On a drone's undercarriage, each leg stands on a skid. A fitting made of two shells must clamp the two tubes together and let the workshop change either.

Datum: skid axis along x, leg axis along y, shells meeting at z = 0.

- Both tubes are 20 mm across with a 1.5 mm wall. The leg ends 11 mm from the skid's axis.
- Each tube has a 3.2 mm cross hole along z: the skid's at (0, 0), the leg's at (0, 31).
- The ground is 15 mm below the skid's axis.
- A hard tail-first landing pushes a skid against its rear leg with 1.0 kN and pulls it off the front one with 0.65 kN.
- Wet grass, grit and knocks.
- 12,000 shells a year, so one shape for both sides is wanted.

Two shells per joint and 12,000 a year make this a moulding. Glass-filled nylon is stiff enough to clamp and doesn't rust.

The shell is symmetrical about the leg's axis, so turning one over gives its partner and one mould serves. Each stops 0.4 mm short of the middle plane. The 0.8 mm gap lets the screws squeeze the tubes before the shells touch.

Walls are about 3 mm round the 20 mm troughs. The shell reaches 24 mm along the skid to each side and 42 mm up the leg. A 4 mm web fills the corners and carries two clamp screws at (±17, 17), close to both tubes.

Friction alone shouldn't hold 0.65 kN, so an M3 bolt also passes through each tube. Flat pads, 8 mm across, give these bolts a square seat on the round outside. At 13 mm radius the shell stays off the ground.

The part in FreeCAD (millimetres):

```python
"""Tee half. Two of these clamp a skid (along x) to a leg (along y)."""

from math import atan2, cos, pi, radians, sin, tan

import FreeCAD as App
import Part
from FreeCAD import Vector

RIB_DRAFT = 0.6
SPLIT = 0.4  # half the gap of a split clamp
LEG_D = 20
FITTING_R = 13  # outside radius round the skid
TEE_HALF, TEE_STEM, TEE_BOLT, TEE_SCREW, TEE_WEB = 24, 42, 31, 17, 4.4


def both_sides(half):
    """An anticlockwise outline from its +x half."""
    return half + [(-x, y) for x, y in reversed(half)]


def turned(profile):
    """A profile of (radius, z), z rising, turned about z."""
    parts = []
    for (r0, z0), (r1, z1) in zip(profile, profile[1:]):
        if r0 == r1:
            parts.append(Part.makeCylinder(r0, z1 - z0, Vector(0, 0, z0)))
        else:
            parts.append(Part.makeCone(r0, r1, z1 - z0, Vector(0, 0, z0)))
    return parts[0].multiFuse(parts[1:]).removeSplitter()


def peg(d, z0, z1, draft=0.0):
    """A round boss or pin, d across at z0, narrowing toward z1."""
    h = abs(z1 - z0)
    return Part.makeCone(d / 2, d / 2 - h * tan(radians(draft)), h, Vector(0, 0, z0), Vector(0, 0, z1 - z0))


def along_x(shape):
    return shape.rotated(Vector(0, 0, 0), Vector(0, 1, 0), 90)


def along_y(shape):
    return shape.rotated(Vector(0, 0, 0), Vector(1, 0, 0), -90)


def tee_troughs():
    skid = Part.makeCylinder(LEG_D / 2, 2 * (TEE_HALF + 5), Vector(0, 0, -TEE_HALF - 5))
    # the cone runs on to its point inside the skid's trough
    leg = turned([(0, 4.25), (LEG_D / 2, 10.5), (LEG_D / 2, TEE_STEM + 5)])
    return [along_x(skid), along_y(leg)]


def web_outline(inset, z):
    """The web's outline at height z, its sides drawn in by inset."""
    side, shoulder = TEE_HALF - 1.5, TEE_SCREW + 3
    tip_x, tip_y = 8, TEE_STEM - 6
    turn = atan2(side - tip_x, tip_y - shoulder)
    # shoulders rounded to radius 5
    cx, cy = side - 5, shoulder - 5 * tan(turn / 2)
    r = 5 - inset
    half = [(side - inset, 0)]
    half += [(cx + r * cos(a), cy + r * sin(a)) for a in (0, turn / 2, turn)]
    half += [(tip_x - inset * (1 - sin(turn)) / cos(turn), tip_y - inset)]
    p = [Vector(x, y, z) for x, y in both_sides(half)]
    return Part.Wire([
        Part.LineSegment(p[0], p[1]).toShape(),
        Part.Arc(p[1], p[2], p[3]).toShape(),
        Part.LineSegment(p[3], p[4]).toShape(),
        Part.LineSegment(p[4], p[5]).toShape(),
        Part.LineSegment(p[5], p[6]).toShape(),
        Part.Arc(p[6], p[7], p[8]).toShape(),
        Part.LineSegment(p[8], p[9]).toShape(),
        Part.LineSegment(p[9], p[0]).toShape(),
    ])


skid_shell = along_x(turned([(0, -TEE_HALF - 0.4), (FITTING_R, -TEE_HALF), (FITTING_R, TEE_HALF), (0, TEE_HALF + 0.4)]))
leg_shell = along_y(turned([(FITTING_R - 0.3, 0), (FITTING_R - 0.3, TEE_STEM), (0, TEE_STEM + 0.4)]))
web = Part.makeLoft([web_outline(0, 0), web_outline(TEE_WEB * tan(radians(2)), TEE_WEB)], True, True)
bosses = [peg(8, FITTING_R + 0.5, 5, -2).translated(Vector(0, y, 0)) for y in (0, TEE_BOLT)]

tee = skid_shell.multiFuse([leg_shell, web] + bosses).removeSplitter()
tee = tee.common(Part.makeBox(100, 100, 50, Vector(-50, -50, SPLIT)))
for trough in tee_troughs():
    tee = tee.cut(trough)
for x, y in [(-TEE_SCREW, TEE_SCREW), (TEE_SCREW, TEE_SCREW), (0, 0), (0, TEE_BOLT)]:
    tee = tee.cut(peg(3.2, 0, FITTING_R + 1, -RIB_DRAFT).translated(Vector(x, y, 0)))

result = tee.removeSplitter()
Part.show(result)
```
